A navigation module has to hang under a quadcopter and come off from below with one key. This part joins the two and stays on the module. Datum: aircraft centre on the flat belly, y aft.

- Belly: M3 threads at (±6, ±57.5). Arm screw heads, 5.7 mm across, stand 1.65 mm proud of it at (±19.7, ±46.2).
- Module: flat top, 62 wide and 92 long, centred at (0, -3), with M3 threads at (±21, ±25). It weighs about 130 g, and pulls with 3 N in the hardest climb.
- The module must not touch the arm screws, and ground clearance is short: keep the distance from belly to module under 5 mm.

It works outdoors in dry weather. We build 200 a year.

Two sets of screws must be driven from opposite sides, and that gives the shape. The body, 56 x 62 mm, is screwed to the module from above. Two tongues, 22 mm wide, reach past the module's ends, where a key gets at the belly screws from below.

The module spans y = -49 to 43, so even at the front the 5.7 mm head at -57.5 has 5.6 mm of free space beside it.

Thickness is 4 mm. That leaves 2.35 mm between the arm screws' heads and the module, and the outline passes beside those heads. The upper face lies flat on the belly, so the four module screws are countersunk flush; 2.3 mm of material stays under the cone.

A pull of 3 N asks little of the material, so I choose phenolic laminate for its low mass and rout it from sheet in one set-up. A 30 x 40 mm window removes the middle, which carries nothing.

The part in OpenSCAD (millimetres):

```openscad
// Module bracket. Stays on the module, and holds it clear of the arm screws' heads; the screws in its two tongues are undone from below.
// z = 0 is the lower face, on the module; the belly is at z = 4.

$fn = 96;

BRACKET_T = 4;
M3_CLEAR = 3.4;
M3_SINK = 6.8;
MODULE_BOLTS = [for (a = [1, -1], b = [1, -1]) [a * 21, b * 25]];
BRACKET_BOLTS = [for (a = [1, -1], b = [1, -1]) [a * 6, b * 57.5]];

CORNER_R = 4;
eps = 0.01;


// The plate with its two tongues, all corners rounded, inner ones too.
module outline(r) {
    offset(r = -r) offset(r = 2 * r) offset(delta = -r) {
        square([22, 124], center = true);
        square([56, 62], center = true);
    }
}


module window(r) {
    offset(r = r) square([30 - 2 * r, 40 - 2 * r], center = true);
}


module clear_hole() {
    translate([0, 0, -eps])
        cylinder(h = BRACKET_T + 2 * eps, d = M3_CLEAR);
}


// A 90 degree countersink, open at the belly.
module sunk_hole() {
    sink = (M3_SINK - M3_CLEAR) / 2;
    clear_hole();
    translate([0, 0, BRACKET_T - sink])
        cylinder(h = sink + eps, r1 = M3_CLEAR / 2, r2 = M3_SINK / 2 + eps);
}


module bracket() {
    difference() {
        linear_extrude(BRACKET_T)
            difference() {
                outline(CORNER_R);
                window(CORNER_R);
            }
        for (p = MODULE_BOLTS) translate(p) sunk_hole();
        for (p = BRACKET_BOLTS) translate(p) clear_hole();
    }
}


bracket();
```
